400,000 a year, four to a rover: the idler that passes drive from a central pinion to a wheel. It is carried on one side only, by a rocking plastic bogie.

Datum: the idler's axis; z = 0 is the inner face of the gears.
- Pinion: 8 teeth, module 0.8, 20°, shifted +0.2, tip radius 4.16 mm, root radius 2.16 mm, 7.35 mm away. The idler turns at 0.8 of its speed. A flange on the pinion starts at z = 2.9.
- Wheel gear: 22 teeth, tip radius 9.56 mm, root radius 7.64 mm, 12.84 mm away. The wheel's disc, 10.8 mm in radius, starts at z = 2.8 and reaches over the idler; the wheel can shift 0.2 mm inward.
- Bogie: a 2.4 mm hole from z = −0.2 to −4.2.
- Behind it, a loose ring with a 1.9 mm bore, 2.4 mm long, is pressed on by hand to keep the idler in.

Tooth force is up to 2 N at each mesh. Bearing play may open the centres by 0.2 mm, and the teeth must still hand over smoothly.

The ratio gives 10 teeth. Play is the difficulty: if the pinion's centre moves out to 7.55 mm, normal teeth keep a contact ratio of only 1.06. I lengthen them to 1.15 module, which keeps it at 1.14. The tips still clear the roots of both neighbours. The gear is 2.5 mm wide, 0.4 mm short of the flange and 0.3 mm short of the wheel's disc. With the idler 0.2 mm out and the wheel 0.2 mm in, gear and disc touch; the wheel then pushes the idler back along its end play, so they may rub lightly but cannot jam.

Gear and shaft are one ABS moulding, which saves a wire pin. The 2.2 mm stem runs in the 2.4 mm hole. Two tooth forces of 2 N, with their radial parts, add up to at most 4.3 N, acting 1.45 mm outside the bogie. That bends the stem to about 6 MPa.

At z = −4.4 the stem steps down to a six-sided end with 1.99 mm corners, which crush in the ring's bore. The step stops the ring, so pressing it home always leaves 0.4 mm of end play. A tapered hole in the gear's face avoids a thick centre.

The part in CadQuery (millimetres):

```python
"""Idler."""

import math
import cadquery as cq

PLAY = 0.2  # running fits and end play
CRUSH = 0.09
LEAD = 0.3  # lead-in chamfers
COARSE = 0.8
BOGIE_T = 4
IDLER_TEETH = 10
IDLER_W = 2.5
IDLER_STEM = 2.2
COLLAR_BORE = 1.9
COLLAR_L = 2.4


def polar(radius, angle):
    return (radius * math.cos(math.radians(angle)), radius * math.sin(math.radians(angle)))


def slope(angle):
    return math.tan(math.radians(angle))


def bore(d, z0, z1, draft=0):
    """A hole from its mouth at z0 to z1."""
    r = d / 2 - abs(z1 - z0) * slope(draft)
    profile = cq.Workplane("XZ").polyline([(0, z0), (d / 2, z0), (r, z1), (0, z1)]).close()
    return profile.revolve(360, (0, 0), (0, 1))


def gear(teeth, module, thinner=0.1, addendum=1, dedendum=1.25):
    """Outline of a 20 degree involute gear, with a tooth on +x; thinner is the tooth's share of the backlash."""
    pitch, pressure = module * teeth / 2, math.radians(20)
    base, tip, root = pitch * math.cos(pressure), pitch + module * addendum, pitch - module * dedendum
    foot = max(base, root)

    def half(r):
        roll = math.acos(base / max(r, base))
        return math.degrees((math.pi / 2 - thinner / module) / teeth + math.tan(pressure) - pressure - math.tan(roll) + roll)

    flank = [foot, (foot + tip) / 2, tip]
    step = 360 / teeth
    sketch = cq.Workplane("XY").moveTo(*polar(foot, -half(foot)))
    for a in (k * step for k in range(teeth)):
        rising, falling = [polar(r, a - half(r)) for r in flank], [polar(r, a + half(r)) for r in flank[::-1]]
        gap = [polar(root, a + half(root)), polar(root, a + step - half(root))]
        sketch = sketch.threePointArc(*rising[1:]).lineTo(*falling[0]).threePointArc(*falling[1:])
        if foot > root:
            sketch = sketch.lineTo(*gap[0])
        sketch = sketch.lineTo(*gap[1])
        if foot > root and a + step < 360 - step / 2:
            sketch = sketch.lineTo(*polar(foot, a + step - half(foot)))
    return sketch.close()


def grip_pin(d, z0, z1, edges=6):
    # A pin from its root at z0, whose edges crush in a round hole of the diameter d like a knurl
    root = cq.Workplane("XY").workplane(offset=z0)
    lead = root.circle((d + LEAD) / 2).extrude(z1 - z0).faces("<Z").edges().chamfer(0.45)
    return root.polygon(edges, d + CRUSH).extrude(z1 - z0).intersect(lead)


stem_end = -BOGIE_T - 2 * PLAY

result = (
    gear(IDLER_TEETH, COARSE, thinner=0.06, addendum=1.15, dedendum=1.4)
    .extrude(IDLER_W)
    .union(cq.Workplane("XY").circle(IDLER_STEM / 2).extrude(stem_end))
    .union(grip_pin(COLLAR_BORE, stem_end, stem_end - COLLAR_L))
    .cut(bore(3, IDLER_W, 1, draft=5))
)
```
